- Cutting tool of a folding eating set, pulled out by thumbnail.
- Datum: pivot centre; handle toward +x, its back +y; open blade toward −x, at least 70 mm beyond the handle's nose at x −7.
- Pivot pin 2.9 mm; slot 1.9 mm wide.
- A spring presses down with about 125 N. Its flat underside lies at y 4.5 from x −6.3 to 19; its end face stands at x −6.3, up to y 8.7. It can rise 1.5 mm. Further back it is lowest at y 4.5, x 46 to 50, until its tail closes the slot: the tail's inner face stands at x 86.5 down to y −1.5, then slants to x 88.5 at y −5.5 and drops straight to the belly.
- Shut, the point stays above the handle's belly (y −9.6 at x 87); at x 49 the belly is at y −7.6.
- A 5 mm stud head stands in the slot at (80,2.8).
- 100 N on the edge, 37 mm from the pivot.
- Wet food, hand washing.
- 60,000 a year.

The spring has to hold the blade both ways, so the tang is square: flats 4.5 mm from the pivot and R0.8 corners that lift the spring 1.2 and 1.5 mm. The shoulder at x −6.3 butts on the spring's end. The edge load puts 100 × 37/7 ≈ 530 N there, or 155 MPa on the contact.

I blank it from 420 stainless, mill the tang, harden to 54 HRC and grind to 1.8 mm, which leaves 0.1 mm of side play. The blade reaches 80 mm beyond the nose.

After 170.5° a kick lands on the spring's flat underside. The edge then clears the spring by about 1 mm at the heel and 2.5 mm at its lowest part, and the point lies 0.9 mm inside the belly and, at x 86.8, 1.7 mm short of the spring's tail. The nail nick is 50 mm from the pivot for leverage, and the wall that the nail pulls on stays about 1.5 mm outside the belly. The flat grind, 1.8° a side, starts 0.5 mm thick at the heel, and the edge is bevelled at 20° a side.

The model, in FreeCAD:

```python
"""Blade."""

import FreeCAD as App
import Part
from FreeCAD import Vector
from math import atan2, cos, degrees, radians, sin, tan

LENGTH = 101.6
BACK = [(0.7, 7.2), (15, 8.1), (35, 9.3), (56, 10), (75, 9.4), (88, 8), (95, 6.4), (100, 2.3), (LENGTH, -3), (99.7, -8), (95.5, -11.3)]
END_PIN = (2.9, 3, 4.2)
PIVOT = (7, -1.5)
SWING, HALF_STOP = 170.5, 88.7
TOOL_T = 1.8
SPINE = 8.6
TANG_FLAT, TANG_R, TANG_HOLLOW = 4.5, 0.8, 0.3
SHOULDER, TANG_RELIEF = (BACK[0][0] - PIVOT[0], 3.9), (-5, -4.4)
CLIP = [(-33, 6.8), (-50, 3), (-64, -0.9), (-87, -5.8)]
EDGE = [(-14.2, -6), (-62, -11.7), CLIP[-1]]
CHOIL, BLADE_KICK = (-13.3, -5.8), (-12.3, -10)
HEEL_T, GRIND_ANGLE, GRIND_TAPER = 0.5, 1.8, 0.1
EDGE_ANGLE, APEX_INSET = 20, 0.05  # the two bevels meet in an apex so far inside the blank's edge
NICK_AT, NICK_SLANT, NICK_R, NICK_LEAN = (-49.7, 0.8, -0.05), 14, 72, 20
X, Y, Z = Vector(1, 0, 0), Vector(0, 1, 0), Vector(0, 0, 1)


def turn(axis, angle):
    return App.Placement(Vector(0, 0, 0), App.Rotation(axis, angle))


def round_corners(body, corners):
    for point, radius in corners:
        corner = Vector(*point, 0)
        edge = min(body.Edges, key=lambda e: (e.CenterOfMass - corner).Length)
        body = body.makeFillet(radius, [edge])
    return body


def kick(xs, swing=SWING):
    """The points of a tool's underside that land on the spring and stop the tool when it is shut."""
    return [(x, (TANG_FLAT - x * sin(radians(swing))) / cos(radians(swing))) for x in xs]


TANG_CORNERS = [(SHOULDER, 1.6), (TANG_RELIEF, 5)]


def cam_corner(first, second):
    """The start, middle and end of the corner between the flats on which the spring lies at these two angles of the tool."""
    middle = (first + second) / 2
    reach = (TANG_FLAT - TANG_R) / cos(radians(first - second) / 2)
    centre = Vector(sin(radians(middle)), cos(radians(middle)), 0) * reach
    return [
        centre + Vector(sin(radians(angle)), cos(radians(angle)), 0) * TANG_R
        for angle in (first, middle, second)
    ]


def edge_path():
    """The cutting edge from the plunge: straight, belly, and a run-out past the point."""
    start, bend, point = [Vector(*p, 0) for p in EDGE]
    inward = (bend - start).cross(Z).normalize()
    chord = point - bend
    radius = chord.dot(chord) / (2 * chord.dot(inward))
    centre = bend + inward * radius
    middle = centre + ((bend + point) * 0.5 - centre).normalize() * radius
    straight = Part.LineSegment(start, bend).toShape()
    belly = Part.Arc(bend, middle, point).toShape()
    run_out = Part.LineSegment(point, point + Z.cross(centre - point).normalize() * 2).toShape()
    return straight, belly, run_out


def clip_corner(radius):
    """The end of the straight spine, the arc of this radius that rounds its corner, and the clip that is left."""
    clip = Part.BSplineCurve()
    clip.interpolate([Vector(*p, 0) for p in CLIP])
    corner = Vector(*CLIP[0], 0)
    inward = Z.cross((corner - Vector(SHOULDER[0], SPINE, 0)).normalize())
    low, high = clip.FirstParameter, clip.LastParameter / 2
    for _ in range(50):
        at = (low + high) / 2
        centre = clip.value(at) + Z.cross(clip.tangent(at)[0]) * radius
        if (centre - corner).dot(inward) < radius:
            low = at
        else:
            high = at
    spine_end, clip_start = centre - inward * radius, clip.value(at)
    middle = centre + ((spine_end + clip_start) * 0.5 - centre).normalize() * radius
    arc = Part.Arc(spine_end, middle, clip_start).toShape()
    return spine_end, arc, clip.toShape(at, clip.LastParameter)


def blade_outline(belly, clip_r=20):
    shut, opened = cam_corner(SWING, HALF_STOP), cam_corner(HALF_STOP, 0)
    spine_end, clip_arc, clip = clip_corner(clip_r)
    middle = belly.valueAt((belly.FirstParameter + belly.LastParameter) / 2)
    flat = Vector(sin(radians(HALF_STOP)), cos(radians(HALF_STOP)), 0)
    hollow = (shut[2] + opened[0]) * 0.5 - flat * TANG_HOLLOW
    # over the kick, the three flats (shut, half stop, open) and the shoulder to the spine
    underside = [EDGE[1], EDGE[0], CHOIL, *kick(BLADE_KICK), TANG_RELIEF]
    shoulder = [SHOULDER, (SHOULDER[0], SPINE)]
    return Part.Wire([
        Part.Arc(Vector(*EDGE[2], 0), middle, Vector(*EDGE[1], 0)).toShape(),
        *Part.makePolygon([Vector(*p, 0) for p in underside] + [shut[0]]).Edges,
        Part.Arc(*shut).toShape(),
        Part.Arc(shut[2], hollow, opened[0]).toShape(),
        Part.Arc(*opened).toShape(),
        *Part.makePolygon([opened[2]] + [Vector(*p, 0) for p in shoulder] + [spine_end]).Edges,
        clip_arc,
        clip,
    ])


def flank(side):
    """The plane of the flat grind on the top (1) or the underside (-1); x runs along the edge, and is 0 at the plunge."""
    slant = degrees(atan2(EDGE[0][1] - EDGE[1][1], EDGE[0][0] - EDGE[1][0]))
    return (
        App.Placement(Vector(*EDGE[0], side * HEEL_T / 2), App.Rotation(Z, slant))
        * turn(X, side * GRIND_ANGLE)
        * turn(Y, -side * GRIND_TAPER)
    )


straight, belly, run_out = edge_path()
path, wide = Part.Wire([straight, belly, run_out]), 3

outline = Part.Face(blade_outline(belly))
blade = outline.translated(Vector(0, 0, -TOOL_T / 2)).extrude(Vector(0, 0, TOOL_T))
blade = round_corners(blade, [*TANG_CORNERS, (CHOIL, 0.8), (kick(BLADE_KICK)[0], 1)])
blade = blade.cut(Part.makeCylinder(END_PIN[1] / 2, 2 * TOOL_T, Vector(0, 0, -TOOL_T)))

for side in (1, -1):
    grind = Part.makeBox(90, 50, TOOL_T, Vector(-90, -25, min(0, side * TOOL_T)))
    grind.Placement = flank(side)
    blade = blade.cut(grind)

# edge bevel, both sides
inward = straight.tangentAt(0).cross(Z)
rise = wide * tan(radians(EDGE_ANGLE))
section = [
    (APEX_INSET, 0),
    (APEX_INSET + wide, rise),
    (-1, TOOL_T),
    (-1, -TOOL_T),
    (APEX_INSET + wide, -rise),
    (APEX_INSET, 0),
]
profile = Part.makePolygon([Vector(*EDGE[0], 0) + inward * x + Z * z for x, z in section])
bevel = path.makePipeShell([profile], True, False)
blade = blade.cut(bevel)

# nail nick
nick = Part.makeCylinder(NICK_R, 4)
nick.Placement = (
    App.Placement(Vector(*NICK_AT), App.Rotation(Z, NICK_SLANT))
    * turn(X, -NICK_LEAN)
    * App.Placement(Vector(0, 0, NICK_R), App.Rotation(X, 90))
)
result = blade.cut(nick)
Part.show(result)
```
